- Job: roof over the circuit boards of an indoor robot car, and base for its distance sensors. People should see the boards through it.
- Positions from the centreline, midway between the wheels; y to the tail.
- It rests on four posts, 6.35 mm hexagon, with M4 studs 6 mm long at (±48.5, −130) and (±48.5, 12). Cap nuts close from above.
- Two sensor brackets stand on it, each held from below by 2.2 mm tapping screws at (±44, 29) and (±44, 36). The sensor card above reaches back to y = 53.
- The boards to cover lie from y −103 to 32, up to 70 mm wide; their tallest plugs end 7.9 mm under the deck.
- Load: a hand of 50 N at (0, −34).
- Quantity: one a year.

A hand on the roof is the load that matters. The posts stand 142 mm apart along the deck, and the sheet is 121 mm wide. In 2 mm acrylic, 50 N at mid-span gives 50 × 142 / 4 / (121 × 2² / 6) = 22 MPa, about a third of the material's strength.

Sag is less certain. It is about 3 mm if the posts hold the ends square and 12 mm if they do not, with 7.9 mm above the plugs, partly filled by their wires. A press test on the built robot must settle it.

Clear acrylic keeps the boards in view, and a laser cuts the outline and all eight holes in one pass. The deck runs from y −140 to 72, past the posts at the front and past the sensor card at the rear. Post holes are 4.5 mm and bracket holes 2.6 mm, so the screws pass freely and bite only in the brackets. One front corner has a 4 mm radius, the others 0.5 mm.

The model, in FreeCAD:

```python
"""Top deck."""

import FreeCAD as App
import Part
from FreeCAD import Vector

SIDES = (1, -1)
M4_CLEAR = 4.5
TAPPER_CLEAR = 2.6
DECK_T = 2
DECK_W, DECK_FRONT, DECK_REAR, DECK_CORNER, TOP_CORNER = 121, -140, 72, 0.5, 4
POST_X = 48.5
POST_YS = (-130, 12)
WEDGE_X = 44
WEDGE_SCREW_YS = (29, 36)
POSTS = [(s * POST_X, y) for y in POST_YS for s in SIDES]
WEDGE_SCREWS = [(s * WEDGE_X, y) for s in SIDES for y in WEDGE_SCREW_YS]

deck = Part.makeBox(DECK_W, DECK_REAR - DECK_FRONT, DECK_T, Vector(-DECK_W / 2, DECK_FRONT, 0))

front_left = Vector(DECK_W / 2, DECK_FRONT, DECK_T / 2)
others = [
    e for e in deck.Edges
    if abs(e.Length - DECK_T) < 1e-6 and e.CenterOfMass.distanceToPoint(front_left) > 1
]
deck = deck.makeFillet(DECK_CORNER, others)
corner = [e for e in deck.Edges if e.CenterOfMass.distanceToPoint(front_left) < 1e-3]
deck = deck.makeFillet(TOP_CORNER, corner)

holes = [Part.makeCylinder(M4_CLEAR / 2, DECK_T + 2, Vector(x, y, -1)) for x, y in POSTS]
holes += [Part.makeCylinder(TAPPER_CLEAR / 2, DECK_T + 2, Vector(x, y, -1)) for x, y in WEDGE_SCREWS]
deck = deck.cut(holes)

result = deck
Part.show(result)
```
